The body of a small excavator's grapple is two parallel side plates. Low at the front, between the outer jaw's pin and the jaw cylinder, they need a tie that keeps them in step.

Measured from the outer jaw's pin, x forward and y up:

- Side plates: 154 mm apart inside. Their lower front edge runs almost straight from about (57, 103) to (137, 223).
- Jaw cylinder: pinned at (83, 246), 72 mm thick, running back and down at 23° to the level.
- The outer jaw turns below; stay more than 100 mm from its pin.
- Load: up to 4 kN sideways at the jaw's tips, which tries to lean both plates over.
- Rubble strikes it from the front.
- 300 a year.

Leaning side plates are best held by a cross member that is deep in their own plane. A flat strip does that: 154 mm long, to fill the gap, and 61 mm deep, welded to both plates at its ends.

It lies along their lower front edge, at 56° to the level. There it is nearly flush, so rubble finds no step to catch on, and the welder reaches both seams from outside.

I use 6.35 mm S355, laser-cut, without a fold. The strip begins about 136 mm from the jaw's pin, outside the jaw's room. Its upper end stays about 36 mm clear of the cylinder's barrel.

CAD program (build123d, mm):

```python
"""Grapple chin.

Drawn from the pin at the arm's end, with x forward, y up and z across from the middle.
The outer jaw's pin lies at (275, -578).
"""

import cmath
import math
from build123d import *

T6 = 6.35
TOOL_GAP = 154


def xy(point):
    return (point.real, point.imag)


def outline(*corners):
    """A face through corners (x, y), rounded corners (x, y, radius) and, counter-clockwise, bosses."""
    nodes = [(complex(*c[:2]), *(*c[2:], 0, 0)[:2]) for c in corners]
    ways = [cmath.rect(1, cmath.phase(b - a) - math.asin((rb - ra) / abs(b - a))) for (a, _, ra), (b, _, rb) in zip(nodes, nodes[1:] + nodes[:1])]
    turns = []
    for (centre, rounding, radius), before, after in zip(nodes, ways[-1:] + ways, ways):
        back = rounding * math.tan(abs(cmath.phase(after / before)) / 2)
        turns.append((centre - (1j * radius + back) * before, before, centre - (1j * radius - back) * after))
    edges = []
    for (start, way, end), (following, _, _) in zip(turns, turns[1:] + turns[:1]):
        if abs(end - start) > 1e-6:
            edges.append(Edge.make_tangent_arc(xy(start), xy(way), xy(end)))
        if abs(following - end) > 1e-6:
            edges.append(Edge.make_line(xy(end), xy(following)))
    return Face(Wire(edges))


def beside(point, before, after, distance):
    """A path's corner, moved so far to its left."""
    turn = cmath.phase(after / before)
    return point + 1j * distance * before * cmath.rect(1 / math.cos(turn / 2), turn / 2)


def folded(thickness, inside, *corners):
    """The section of a folded sheet that lies to the left of a path. A corner may give its own radius on the path."""
    points = [complex(*c[:2]) for c in corners]
    ways = [(b - a) / abs(b - a) for a, b in zip(points, points[1:])]
    near, far = [], []
    for corner, point, before, after in zip(corners, points, ways[:1] + ways, ways + ways[-1:]):
        turn = cmath.phase(after / before) if before != after else 0
        radius = corner[2] if len(corner) > 2 else inside + thickness * (turn > 0)
        near.append((*xy(point), radius * bool(turn)))
        far.append((*xy(beside(point, before, after, thickness)), (radius - math.copysign(thickness, turn)) * bool(turn)))
    return outline(*near, *far[::-1])


with BuildPart() as part:
    with BuildSketch():
        add(folded(T6, 0, (342, -460), (376, -409)))
    extrude(amount=TOOL_GAP / 2, both=True)

result = part.part
```
